- Dark goggles across a toy robot's face. They carry two lit eye lenses and hide an infrared receiver (940 nm).
- Datum: ear axis; x right, y up. The face is a barrel about x, radius 37.8 mm at x = 0, 34.5 at 22.5 and 28.4 at 33.
- Seat in the face: 0.9 mm deep, 0.1 mm play. Smooth symmetric outline through x/y 0/15.3, 9.5/17.3, 21/20.9, 32/16.3, 37.8/3.4, 32/-10, 21/-13.1, 9.6/-9, 0/-6.2. The face is open from 2.2 mm inside this line.
- Eye lenses: discs of radius 12.1 at ±20.5/4.2, minus a pupil of radius 7.5 centred 2.7 lower, plus a glint of radius 4 centred 3.4 to the right. Their backs lie 0.87 mm below the barrel, their fronts 0.3 above.
- A lamp shines through each glint.
- Indoor play, drops.
- 100,000 a year.

The visor must look dark yet pass infrared, and it must survive drops. I choose smoked polycarbonate, injection moulded.

Its field follows the barrel, standing 0.3 mm proud so that the eye lenses lie flush. With 0.03 mm left for glue, that makes it 1.17 mm thick. A frame 2.5 mm wide rises 0.4 mm higher and gives the goggles their edge. The 2.2 mm ledge behind the rim takes the glue.

The eye seats go 0.9 mm below the barrel, which is deeper than the visor's own back. They would cut straight through. So I add a dish 27 mm across behind each eye, which leaves a floor of 1.1 mm and still drops inside the face's opening.

Each seat copies the lens outline with 0.1 mm play. The pupil stays standing as smoked plastic, and its crescent edge keys the lens against turning. A hole of 5.1 to 5.3 mm behind each glint lets the lamp through undimmed.

Straight edges, eye seats, dishes and lamp holes would drag in the mould, so they all lean 1 degree, taken off the plastic. The highest edge is only about 2.4 mm, but the outline climbs 16.4 mm round the barrel, and a taper from one level would open its gap by 0.29 mm. So the draft follows the barrel, and widens the gaps round visor and lenses by 0.05 mm at most. Only the pupil tapers from one level. That widens its gap by up to 0.13 mm, and its crescent still keys the lens.

The model, in CadQuery:

```python
"""Visor."""

import math
import cadquery as cq

DRAFT = 1  # degrees, on every wall that stands along the pull
RECESS, GLUE = 0.9, 0.03  # depth of a seat for trim; glue line
FAR = 50  # clear of every piece
HEAD_PROFILE = [(0, 37.8), (10, 37.2), (22.5, 34.5), (33, 28.4), (39, 22.2), (43, 17.8)]  # x, radius
VISOR = [(0, 15.3), (9.5, 17.3), (21, 20.9), (32, 16.3), (37.8, 3.4), (32, -10), (21, -13.1), (9.6, -9), (0, -6.2)]
VISOR_PROUD = 0.3
VISOR_RIM = 2.6
RIM_PROUD = 0.4
EYE_X, EYE_Y, EYE_R = 20.5, 4.2, 12.2
PUPIL_AT, PUPIL_R, GLINT_AT, GLINT_R = (0, -2.7), 7.4, (3.4, 0), 4.1


def both(points):
    """An outline that is symmetric about Y, from its right half."""
    return [*points, *((-x, y) for x, y in reversed(points) if x)]


def contour(points, inset, z=0):
    """A closed outline, moved inward by inset: a smooth curve through points (x, y), whose inset depends on the place."""
    turn = math.copysign(1, sum(a[0] * b[1] - a[1] * b[0] for a, b in zip(points, [*points[1:], points[0]])))
    spots = [cq.Vector(x, y, z) for x, y in points]
    tangent = (spots[1] - spots[-1]).normalized()
    curve = cq.Edge.makeSpline([*spots, spots[0]], tangents=[tangent, tangent], scale=False)
    moved = []
    for k in range(40):
        spot, way = curve.positionAt(k / 40), curve.tangentAt(k / 40)
        moved.append(spot + cq.Vector(-way.y, way.x, 0) * (turn * inset(spot)))
    return cq.Wire.assembleEdges([cq.Edge.makeSpline(moved, periodic=True, parameters=list(range(41)))])


def seat_floor(x, y):
    """The height of the seat's floor in the face, or a little less."""
    (x0, r0), (x1, r1) = next(ends for ends in zip(HEAD_PROFILE, HEAD_PROFILE[1:]) if abs(x) <= ends[1][0])
    return math.sqrt((r0 + (r1 - r0) * (abs(x) - x0) / (x1 - x0)) ** 2 - y**2) - 1.4


def drafted(points, inset, way):
    """A smooth outline, extruded. It has its size at the seat's floor all round the barrel, and from there grows (1) or shrinks (-1) toward the viewer."""
    slope = way * math.tan(math.radians(DRAFT))
    ends = [contour(points, lambda spot: inset - (z - seat_floor(spot.x, spot.y)) * slope, z) for z in (0, FAR)]
    return cq.Workplane(obj=cq.Solid.makeLoft(ends, True))


def post(x, y, d, z0, z1):
    """A round post that has its diameter at z0 and grows toward z1."""
    plane, long = cq.Plane((x, y, z0), (0.6, 0.8, 0), (0, 0, 1)), z1 - z0
    cone = cq.Solid.makeCone(d / 2, d / 2 + long * math.tan(math.radians(DRAFT)), long)
    return cq.Workplane(obj=cone.moved(cq.Location(plane)))


def eye_post(side, radius):
    """A round post at an eye, which grows toward the viewer. It stands a little outward and up, where the barrel falls away, so that it has its radius all round at the seat's floor."""
    return post(side * (EYE_X + 0.08), EYE_Y + 0.03, 2 * (radius - 31.5 * math.tan(math.radians(DRAFT))), 0, FAR)


def head(inset=0):
    """The head's barrel about the ear axis."""
    profile = [(-x, r) for x, r in HEAD_PROFILE[:0:-1]] + HEAD_PROFILE
    curve = cq.Edge.makeSpline([cq.Vector(x, r, 0) for x, r in profile])
    points = [curve.positionAt(k / 16) + curve.tangentAt(k / 16).cross(cq.Vector(0, 0, inset)) for k in range(17)]
    return (
        cq.Workplane(cq.Plane((0, 0, 0), (1, 0, 0), (0, 1, 0)))
        .spline([(p.x, p.y) for p in points])
        .lineTo(points[-1].x, 0)
        .lineTo(points[0].x, 0)
        .close()
        .revolve(360, (0, 0, 0), (1, 0, 0))
    )


def pupil(side):
    """The crescent that keys an eye's disc to the visor: the opening in the disc, which shrinks toward the viewer."""
    foot, ends = 30, []  # just under the lowest point of the crescent's foot
    tip_r = 0.4
    middle, glint = cq.Vector(*PUPIL_AT), cq.Vector(*GLINT_AT)
    gap, way = (glint - middle).Length, (glint - middle).normalized()

    # centres of the rounded tips, which touch both circles
    reach = PUPIL_R - tip_r
    along = (gap**2 + reach**2 - (GLINT_R + tip_r) ** 2) / (2 * gap)
    aside = cq.Vector(-way.y, way.x, 0) * math.sqrt(reach**2 - along**2)
    centres = [middle + way * along + aside, middle + way * along - aside]

    for z in (foot, foot + 10):
        play = (foot - z) * math.tan(math.radians(DRAFT))
        tips = []
        for centre in centres:
            outer, inner = (centre - middle).normalized(), (glint - centre).normalized()
            tips.append([centre + d * (tip_r + play) for d in (outer, (outer + inner).normalized(), inner)])
        (a0, a1, a2), (b0, b1, b2) = tips
        ends.append(
            cq.Workplane("XY", origin=(side * EYE_X, EYE_Y, z))
            .moveTo(a0.x, a0.y)
            .threePointArc(middle - way * (PUPIL_R + play), b0)
            .threePointArc(b1, b2)
            .threePointArc(glint - way * (GLINT_R - play), a2)
            .threePointArc(a1, a0)
            .close()
            .val()
        )
    return cq.Workplane(obj=cq.Solid.makeLoft(ends, True))


visor = drafted(both(VISOR), 0, -1).cut(head(RECESS - GLUE))
for s in (-1, 1):
    visor = visor.union(eye_post(s, EYE_R + 1.3).cut(head(RECESS + 1.1)))  # a dish behind each eye
visor = visor.intersect(head(-VISOR_PROUD - RIM_PROUD))
visor = visor.cut(drafted(both(VISOR), VISOR_RIM, 1).cut(head(-VISOR_PROUD)))  # leaves the goggles' frame standing
for s in (-1, 1):
    visor = visor.cut(eye_post(s, EYE_R).cut(head(RECESS)).cut(pupil(s)))
for s in (-1, 1):
    visor = visor.cut(post(s * EYE_X + GLINT_AT[0], EYE_Y, GLINT_R + 1, 29, FAR))  # the lamps shine through here

result = visor
```
